The terminal box on a pump motor needs a cover that an electrician can remove with a hex key. The box's mouth is 74 × 102 mm outside, with 6.5 mm corners. Four M4 screws, with heads 7.6 mm across, stand at 58 × 86 mm on collars that rise 1 mm above the rim; a 1.5 mm sponge gasket round them is squeezed to that height. The lid must keep out drips and dust, and be earthed through its screws. It is used indoors, and 2,000 a year are wanted.

With the collars setting the height, the lid only has to stay flat between its screws and press the sponge evenly. A flat plate does that without bends or a tool, so it is laser cut from 1.5 mm DC01 and deburred. It is painted only once it is screwed on, together with the whole pump: paint under the screw heads or on the collars could cut the lid off from earth. Steel is three times as stiff as aluminium of the same thickness, which helps over the 86 mm between screws on the long sides.

The outline matches the mouth, 74 × 102 mm with 6.5 mm corners, so the gasket is covered to its edge and nothing stands out to catch. The four holes are 4.5 mm: enough play for M4 screws in a cast box, while the 7.6 mm heads still bear on more than 1 mm all round. The bare plate is the same on both faces and from end to end, so it cannot be fitted the wrong way.

The part in OpenSCAD (millimetres):

```openscad
// Box lid.

$fn = 96;

M4_CLEAR = 4.5;
BOX_SIZE = [71, 99];
BOX_CORNER = 5;
FLARE = 1.5;
LID_SIZE = [for (side = BOX_SIZE) side + 2 * FLARE];
LID_CORNER = BOX_CORNER + FLARE;
LID_T = 1.5;
LID_SCREWS = [58, 86];

module rectangle_rounded(size, r) {
    offset(r = r)
        square([size[0] - 2 * r, size[1] - 2 * r], center = true);
}

linear_extrude(height = LID_T)
    difference() {
        rectangle_rounded(LID_SIZE, LID_CORNER);
        for (x = [-1, 1], y = [-1, 1])
            translate([x * LID_SCREWS[0] / 2, y * LID_SCREWS[1] / 2])
                circle(d = M4_CLEAR);
    }
```
